Please design the shaft for a drone motor whose outer housing turns. Heights are from the motor's foot.

Two ball bearings with 8 mm bores sit at 0 to 6 mm and 18 to 24 mm; their inner rings are 11.5 mm across at the face. The rotating housing has a 10 mm bore from 26 to 38 mm and is to be pressed on. It pulls upward with up to 86 N at 5,500 rpm, and the shaft must hand that pull to the bearings. An E-clip for a 6 mm groove, 0.7 mm thick, is available for the lower end.

Below, the speed controller begins at -8 mm. Above, a plate crosses at 48.9 mm. Damp, dusty air; 240 a year.

The upward pull needs a solid path, not just a press fit. A 12 mm head, 2 mm high, sits on top of the housing at 38 mm, so the housing cannot climb off. At the other end a groove 0.75 mm wide, right under the lower bearing, takes the clip. The 1.75 mm of steel below it sees 86 / (π x 6 x 1.75) = 2.6 MPa.

Between them the shaft is 8 mm through the bearings and steps up to 10.02 mm at 24 mm. That step rests on the upper inner ring, and the 0.02 mm is the press in the housing's bore. A lead-in at the step starts the press. The whole shaft is 42.5 mm long.

Stainless 420 resists damp and can be hardened. I turn it with its groove, harden it to 50 HRC and grind journal and seat, because the bearing fit needs a finer size than turning leaves. Where the journal meets the step and the seat meets the head, a grinding wheel would leave a plain corner rounded, and a rounded corner can hold the housing off the head. So each of the two corners has a relief in the ground diameter, 1 mm wide and 0.2 mm deep, turned before hardening. The upper bearing keeps 5 of its 6 mm on the journal, and the housing 11 of its 12 mm on the seat.

The part in FreeCAD (millimetres):

```python
"""Motor shaft. The motor's foot, from which the brief counts heights, is at z = 10."""

import FreeCAD as App
import Part
from FreeCAD import Vector

LEAD_IN = 0.5
BASE_Z = 10
BASE_T = 6
STATOR_L = 18
MOTOR_BEARING = (8, 19, 6, 11.5, 15.5)  # bearing 698: bore, outside, width, rings' facing diameters
STATOR_Z = BASE_Z + BASE_T
STATOR_TOP = STATOR_Z + STATOR_L
SHAFT_END = 7.5
SEAT_D = 10
SEAT_PRESS = 0.02
SHAFT_HEAD_D = 12
SHAFT_HEAD_H = 2
CLIP_D = 6
CLIP_GROOVE = 0.75
PILOT_TOP = 48
RELIEF_W = 1
RELIEF_DEPTH = 0.2  # below the ground size


def half_section(points):
    """The face of a round piece from its (radius, height) corners."""
    corners = [Vector(r, 0, z) for r, z in points]
    return Part.Face(Part.makePolygon(corners + corners[:1]))


def tube(d, wall, length):
    return Part.makeCylinder(d / 2, length).cut(Part.makeCylinder(d / 2 - wall, length))


def shaft_line(stock=0):
    """The rotor shaft from its clip end to its head, with stock on the seats that are ground. Each ends in a relief, where the wheel runs out."""
    journal, seat, relief = MOTOR_BEARING[0] / 2 + stock, (SEAT_D + SEAT_PRESS) / 2 + stock, RELIEF_DEPTH + stock
    return [(journal - LEAD_IN, SHAFT_END), (journal, SHAFT_END + LEAD_IN), (journal, STATOR_TOP - RELIEF_W), (journal - relief, STATOR_TOP - RELIEF_W), (journal - relief, STATOR_TOP),
            (seat - 0.3, STATOR_TOP), (seat, STATOR_TOP + 0.8), (seat, PILOT_TOP - RELIEF_W), (seat - relief, PILOT_TOP - RELIEF_W), (seat - relief, PILOT_TOP),
            (SHAFT_HEAD_D / 2, PILOT_TOP), (SHAFT_HEAD_D / 2, PILOT_TOP + SHAFT_HEAD_H - LEAD_IN), (SHAFT_HEAD_D / 2 - LEAD_IN, PILOT_TOP + SHAFT_HEAD_H)]


section = half_section([(0, SHAFT_END), *shaft_line(), (0, PILOT_TOP + SHAFT_HEAD_H)])
groove = tube(SHAFT_HEAD_D, (SHAFT_HEAD_D - CLIP_D) / 2, CLIP_GROOVE)
shaft = section.revolve(Vector(0, 0, 0), Vector(0, 0, 1), 360)
shaft = shaft.cut(groove.translated(Vector(0, 0, BASE_Z - CLIP_GROOVE)))

result = shaft
Part.show(result)
```
